This screw moves the wafer slide of a mask aligner by ±5 mm in y, 1 mm a turn. Overlay is 2 µm, so neither thread play nor end play may reach the wafer.

Zero is the outer face of the front bracket, and distances count inward unless stated:

- 0 to 3: a recess of Ø13, closed at 0 by the reducer's case.
- 3 to 13: a bronze bush with a Ø7 bore; its flange at 3 takes thrust.
- 24 to 36: an M6 x 1 nut in the slide, at mid-travel. Behind it the slide has a Ø6.6 hole, which ends at 42 when the slide is nearest.
- Outward from 0: the reducer's sleeve, with a Ø5 bore 8.5 deep and an M3 set screw 5 mm out.

A spring always pushes the slide inward, away from the bracket, with 11 to 21 N. The knob gives about 0.05 N m. The screw has to go in from the front with the bush already pressed home. Clean-room grease; 30 a year.

The spring does the precise work here. It pulls nut and screw inward, so one thread flank and the face of the Ø11 collar on the bush always carry the load. The collar can then have 0.05 mm of end play in its 3 mm recess and turn freely, without that play reaching the wafer. The collar's 0.3 mm chamfer leaves a ring between Ø10.4 and Ø7, and 21 N on its 46 mm² is under 0.5 MPa.

The thread is 23 mm long: 12 for the nut, 10 for the travel and 1 spare. It ends 41 mm in, 1 mm short of the slide's hole at its nearest. The journal, Ø6.96, is thicker than the M6 thread, so the screw passes through the bush from the front. A Ø4.5 relief between them gives the threading tool its run-out.

Outside, a Ø4.98 end, 8 mm long, enters the reducer's sleeve. A flat takes the set screw, so its burr can't jam the sleeve.

303 stainless cuts a clean thread and doesn't rust. The screw is slender, so it is turned against the tailstock.

The model, in FreeCAD:

```python
"""Y feed screw. z = 0 is the bracket's outer face and z points outward, so the brief's inward distances are negative here."""

import FreeCAD as App
import Part
from FreeCAD import Vector

PITCH = {2: 0.4, 3: 0.5, 4: 0.7, 5: 0.8, 6: 1, 8: 1.25, 10: 1.5, 12: 1.75}
PLAY = 0.04
ALIGN = 5
TOP_SLIDE_FRONT = -70
Y_FEED_FACE = -94
FEED_D = 6
FEED_NUT_L = 12
JOURNAL_D = 7
FEED_COLLAR = 3
SLEEVE_SET = 5


def spun(profile):
    """Revolves an outline of (radius, z) about z."""
    points = [Vector(r, 0, z) for r, z in profile]
    outline = Part.Face(Part.makePolygon(points + points[:1]))
    return Part.makeSolid(outline.revolve(Vector(0, 0, 0), Vector(0, 0, 1), 360))


def turned(start, *steps, edge=0.3):
    """A stepped shaft along z: each step is a diameter and the z where it ends. Outer corners are chamfered."""
    radii, profile, z = [0, *[d / 2 for d, _ in steps], 0], [(0, start)], start
    for before, radius, after, (_, end) in zip(radii, radii[1:], radii[2:], steps):
        profile += [(radius - edge, z), (radius, z + edge)] if radius - before > 1.5 * edge > 0 else [(radius, z)]
        profile += [(radius, end - edge), (radius - edge, end)] if radius - after > 1.5 * edge > 0 else [(radius, end)]
        z = end
    return spun([*profile, (0, z)])


def stud(d, shoulder):
    """Steps of a thread that runs up to a shoulder and ends in a relief."""
    pitch = PITCH[d]
    return (d, shoulder - 2 * pitch), (round(d - 1.5 * pitch, 1), shoulder)


reach = TOP_SLIDE_FRONT - Y_FEED_FACE

screw = turned(-reach - FEED_NUT_L - ALIGN, *stud(FEED_D, ALIGN + 3 - reach), (JOURNAL_D - PLAY, -FEED_COLLAR), (11, -0.05), (5 - PLAY / 2, 8))
flat = Part.makeBox(6, 1, 8 - (SLEEVE_SET - 2), Vector(-3, 2, SLEEVE_SET - 2))

result = screw.cut(flat)
Part.show(result)
```
